Wheels in pairs guide a 120 mm wide rubber track on a firefighting robot. Please design the wheel; we need 160 a year.

Measure from the track's middle plane. The track needs a running surface of 176 mm diameter. Its guide horns reach out to 24 mm, its edge is at 60. The axle turns with the wheels: 20 mm diameter, ending at 39.5, with an M6 thread in its end. It runs in a bearing of 20 × 47 × 14 whose outer face is at 20, flush with a fixed carrier. The wheel must press on the inner ring only, which is 28.6 mm across. It also carries a rubber V-ring for a 43 to 48 mm seat, whose lip runs on the carrier's face.

One wheel may take 1,900 N on rubble. Expect grit, water and air at 60 °C.

The wheel has to reach from a bearing at 20 mm to a track surface outside the horns, so I start its rim at 26 and make it 25 wide.

It is milled from 6061-T6 plate in two set-ups; 160 a year doesn't pay for a casting pattern. Six spokes, 17 wide and 10 thick, join hub and rim. On rubble the load can sit on the rim's inner edge, 17 mm from the middle of the spokes' thickness. Even one spoke alone would then see 1,900 / 170 = 11 MPa in compression and 1,900 × 17 / (17 × 10² / 6) = 114 MPa in bending, together 125 MPa; the plate yields at 240 MPa or more. The rim is 7 mm thick outside the web, and the window corners have a 7 mm radius for the cutter.

On the inner side a 27 mm nose stands 6 mm out and meets only the bearing's inner ring. The 46 mm hub behind it stops 1 mm short of the carrier and holds the V-ring. The 20 mm bore is blind and 20 deep, which leaves 0.5 mm beyond the axle's end, so the M6 screw clamps the wheel against the bearing and not against the axle.

The model, in OpenSCAD:

```openscad
/* Idler wheel. z = 0 is the inner face. */

$fn = 192;
eps = 0.01;

M6_CLEARANCE_D = 6.6;  // ISO 273 medium hole
M6_HEAD_D = 10;
LEAD_IN = 0.5;
WHEEL_R = 88;
// inner faces from the track's middle
WHEEL_GAP = 26;
WHEEL_W = 25;
RIM_R = 81;
RIM_CHAMFER = 1.5;
WHEEL_DISH = 3;
WHEEL_HOLLOW = 12;
WHEEL_BOSS_R = 13;
WHEEL_HUB_R = 23;
SPOKES = 6;
SPOKE_W = 17;
WINDOW_R = 73;
WINDOW_CORNER = 7;
CARRIER_W = 40;
AXLE_HALF = 39.5;
AXLE_COLLAR_D = 26;

axle_d = 20;  // bore of a 6204 bearing
nose = CARRIER_W / 2 - WHEEL_GAP;
floor_z = AXLE_HALF + 0.5 - WHEEL_GAP;

// A 90 degree lead-in on a hole that opens downwards.
module mouth(d, size = LEAD_IN) {
    translate([0, 0, -eps])
        cylinder(h = size + eps, r1 = d / 2 + size + eps, r2 = d / 2);
}

module windows() {
    offset(r = WINDOW_CORNER) offset(delta = -WINDOW_CORNER)
        difference() {
            circle(WINDOW_R);
            for (k = [0 : SPOKES / 2 - 1])
                rotate(360 * k / SPOKES)
                    square([2 * WHEEL_R, SPOKE_W], center = true);
        }
}

// Half the section of the wheel, to be revolved about z.
module section() {
    polygon([
        [0, nose],
        // bears on the inner ring
        [(AXLE_COLLAR_D + 1) / 2, nose],
        [(AXLE_COLLAR_D + 1) / 2, nose + 1],
        // carries the V-ring
        [WHEEL_HUB_R, nose + 1],
        [WHEEL_HUB_R, WHEEL_HOLLOW],
        [RIM_R, WHEEL_HOLLOW],
        [RIM_R, 0],
        [WHEEL_R - RIM_CHAMFER, 0],
        [WHEEL_R, RIM_CHAMFER],
        [WHEEL_R, WHEEL_W - RIM_CHAMFER],
        [WHEEL_R - RIM_CHAMFER, WHEEL_W],
        [RIM_R, WHEEL_W],
        [RIM_R, WHEEL_W - WHEEL_DISH],
        [WHEEL_BOSS_R, WHEEL_W - WHEEL_DISH],
        [WHEEL_BOSS_R, WHEEL_W],
        [0, WHEEL_W]
    ]);
}

module wheel() {
    difference() {
        rotate_extrude() section();

        translate([0, 0, -eps])
            linear_extrude(WHEEL_W + 2 * eps) windows();

        // axle seat
        translate([0, 0, nose - eps])
            cylinder(h = floor_z - nose + eps, d = axle_d);
        translate([0, 0, nose]) mouth(axle_d);

        // axle screw, counterbored for a cap head
        cylinder(h = WHEEL_W + eps, d = M6_CLEARANCE_D);
        translate([0, 0, WHEEL_W - WHEEL_DISH])
            cylinder(h = WHEEL_DISH + eps, d = M6_HEAD_D + 1);
    }
}

wheel();
```
